Two discs a year, for the main wheels of a 260 kg unmanned aircraft that lands on a dusty lakebed.

Each disc turns with its wheel, on the inner side. It lies against a spacer of 60 mm diameter, and four M4 screws on a 50 mm circle pass through both into the hub. The fixed axle, 20 mm thick, runs through the middle.

An electric caliper grips the disc with up to 40 N m. Its slot is 7.6 mm wide, reaches in to 38 mm from the axle's centre, and has its floor at 62 mm.

The worst case is a take-off aborted at 30 m/s. After drag has taken its part, each disc has to absorb 54 kJ in one stop, and I want it to warm by less than 300 K.

Heat sizes this disc. A stop is too short for much cooling, so the steel itself must soak up the 54 kJ. At 120 mm across, 6 mm thick and with a 40 mm bore it weighs 0.47 kg, and warms by 54,000 / (0.47 · 460) = 250 K. The diameter leaves 2 mm to the floor of the caliper's slot, and the thickness 0.8 mm at each side.

I choose 420 stainless steel. It can be hardened against the pads and the dust, and it does not rust between flights. The blank is cut by laser, drilled and then hardened, while drilling is still easy.

At 40 N m the four screws carry 40 / 0.025 / 4 = 400 N each, which is light work for M4. Their holes are 4.5 mm. The bore clears the axle by 10 mm all round.

The part in CadQuery (millimetres):

```python
"""Brake disc."""

import cadquery as cq

CLEAR = {3: 3.4, 4: 4.5, 5: 5.5, 6: 6.6, 8: 8.4, 12: 12.5}
HUB_PCD = 50
DISC_D = 120
DISC_T = 6
DISC_BORE = 40

result = (
    cq.Workplane("XY")
    .circle(DISC_D / 2)
    .circle(DISC_BORE / 2)
    .polarArray(HUB_PCD / 2, 0, 360, 4)
    .circle(CLEAR[4] / 2)
    .extrude(DISC_T)
)
```
